Over the scrubbing roller of a cleaning robot sits a hood that brings water in and leads dirty air out. Origin: on the floor under the roller's axis, mid-width; y forward. The roller, 68 x 440 mm, turns at z 34. A steel carrier lies on the hood at z 73.5, with 3.5 mm screws at (±190, −39) and (±85, −39); its end tabs stand at x ±221. A 32 mm suction hose, with a rubber cuff of 30.2 mm bore, pushes on at (0, −34.5). A 6.35 mm water tube runs along y 28.5, z 64, with a 12.8 mm elbow rising at x −205. An ABS nozzle, 435 mm long, is bonded inside the rear wall; two springs, 6.4 mm inside, press its wiper down from (±130, −43.4). Keep ahead of y −58 and above z 15. It is wet all day, and a blocked hose brings 20 kPa to the spigot. Yearly need: 2,000.

The roller's end parts close the sides, so the hood can be an open trough, which leaves the mould in one straight pull. ABS bonds to the ABS nozzle and takes the screws. Walls are 2.5 mm and splay 0.6 mm toward the floor for draft.

The trough clears the roller by about 2 mm in front and 3 mm above. At 437.6 mm long it leaves 2.4 mm to each end tab.

The spigot is 32 mm at its root and 24 mm high, with a slight taper for the hose to start on. Four 7.5 mm bosses hang inside with blind 2.9 mm holes, so the screws open no leak. Two 4.4 mm pegs, 16 mm long, keep the wiper's springs upright. Three ribs at x −160, 0 and 160 have slots that open downward: the water tube is pushed up into them and glued. A 13.2 mm hole lets the elbow through.

The part in CadQuery (millimetres):

```python
"""Hood. Here y = 0 lies 70 mm behind the roller's axis: take 70 from each y to get the brief's."""

import math
import cadquery as cq

SIDES = (1, -1)
THIN = 2.5
HOOD_X, HOOD_REAR, HOOD_FRONT, HOOD_TOP, HOOD_LOW = 218.8, 19, 108, 73.5, 18
CEILING = HOOD_TOP - THIN
HOOD_SCREWS, SPIGOT_Y = [(x, 31) for x in (-190, -85, 85, 190)], 35.5
BLADE_SPRING_AT = (130, 26.6)
DRIP_AT = (98.5, 64)
DRIP_D = 6.35
DRIP_ELBOW_X, DRIP_SADDLES = -205, (-160, 0, 160)
PUSH_IN_D = 12.8
PORT_D = 32


def tan(degrees):
    return math.tan(math.radians(degrees))


def peg(d, length, draft=1.0):
    """A drafted boss or core pin, d across at z = 0; a negative length points down."""
    return cq.Solid.makeCone(d / 2, d / 2 - abs(length) * tan(draft), abs(length), cq.Vector(0, 0, 0), cq.Vector(0, 0, length))


def rib(length, root, height, draft=0.6):
    """A drafted rib along x; a negative height points down."""
    tip = root / 2 - abs(height) * tan(draft)
    ends = length / 2 - abs(height) * tan(draft)
    return cq.Solid.makeLoft(
        [
            cq.Wire.makePolygon([cq.Vector(*p) for p in ((x, y, z), (-x, y, z), (-x, -y, z), (x, -y, z))], close=True)
            for x, y, z in ((length / 2, root / 2, 0), (ends, tip, height))
        ],
        True,
    )


def hood_block(inset):
    """The hood's outline in (y, z), drawn in by the inset and run along x past both ends."""
    rear, front, top = HOOD_REAR + inset, HOOD_FRONT - inset, HOOD_TOP - inset
    return (
        cq.Workplane("YZ")
        .polyline([(rear - 0.6, HOOD_LOW), (front + 0.6, HOOD_LOW), (front, top), (rear, top)])
        .close()
        .extrude(HOOD_X + 1, both=True)
        .edges("|X and >Z")
        .fillet(4 - inset)
    )


def hood_ends():
    """The space between the hood's ends: each end leans for its draft."""
    low, high = HOOD_LOW - 10, HOOD_TOP + 10
    x_low, x_high = [HOOD_X - 0.01 * (z - HOOD_LOW) for z in (low, high)]
    return (
        cq.Workplane("XZ")
        .polyline([(-x_low, low), (x_low, low), (x_high, high), (-x_high, high)])
        .close()
        .extrude(2 * HOOD_FRONT, both=True)
    )


hood = hood_block(0).cut(hood_block(THIN)).intersect(hood_ends())

# for the cuff of a hose of 32 mm bore
hood = hood.union(peg(PORT_D, 24 + THIN, 0.6).translate(cq.Vector(0, SPIGOT_Y, HOOD_TOP - THIN)))
hood = hood.cut(peg(PORT_D - 2 * THIN, 24 + 2 * THIN, 0.6).translate(cq.Vector(0, SPIGOT_Y, HOOD_TOP - 2 * THIN)))

screws = cq.Workplane("XY", origin=(0, 0, HOOD_TOP)).pushPoints(HOOD_SCREWS)
hood = hood.union(screws.eachpoint(peg(7.5, -12), True))
hood = hood.cut(screws.eachpoint(peg(2.9, -9, 0.6), True))

# guides of the blade's springs
hood = hood.union(
    cq.Workplane("XY", origin=(0, 0, CEILING))
    .pushPoints([(s * BLADE_SPRING_AT[0], BLADE_SPRING_AT[1]) for s in SIDES])
    .eachpoint(peg(4.4, -16), True)
)

# the drip bar is glued in these saddles
saddle = rib(13, 1.6, DRIP_AT[1] - CEILING - 3).rotate(cq.Vector(0, 0, 0), cq.Vector(0, 0, 1), 90)
hood = hood.union(
    cq.Workplane("XY", origin=(0, 0, CEILING + 0.5))
    .pushPoints([(x, DRIP_AT[0] + 1) for x in DRIP_SADDLES])
    .eachpoint(saddle, True)
)
seat = DRIP_D / 2 + 0.05
hood = hood.cut(
    cq.Workplane("YZ", origin=(0, *DRIP_AT))
    .circle(seat)
    .extrude(DRIP_SADDLES[-1] + 5, both=True)
    .polyline([(seat, 0), (-seat, 0), (-seat - 0.4, -4), (seat + 0.4, -4)])
    .close()
    .extrude(DRIP_SADDLES[-1] + 5, both=True)
)

hood = hood.cut(
    cq.Workplane("XY", origin=(DRIP_ELBOW_X, DRIP_AT[0], HOOD_TOP))
    .circle(PUSH_IN_D / 2 + 0.2)
    .extrude(-2 * THIN)
)

result = hood
```
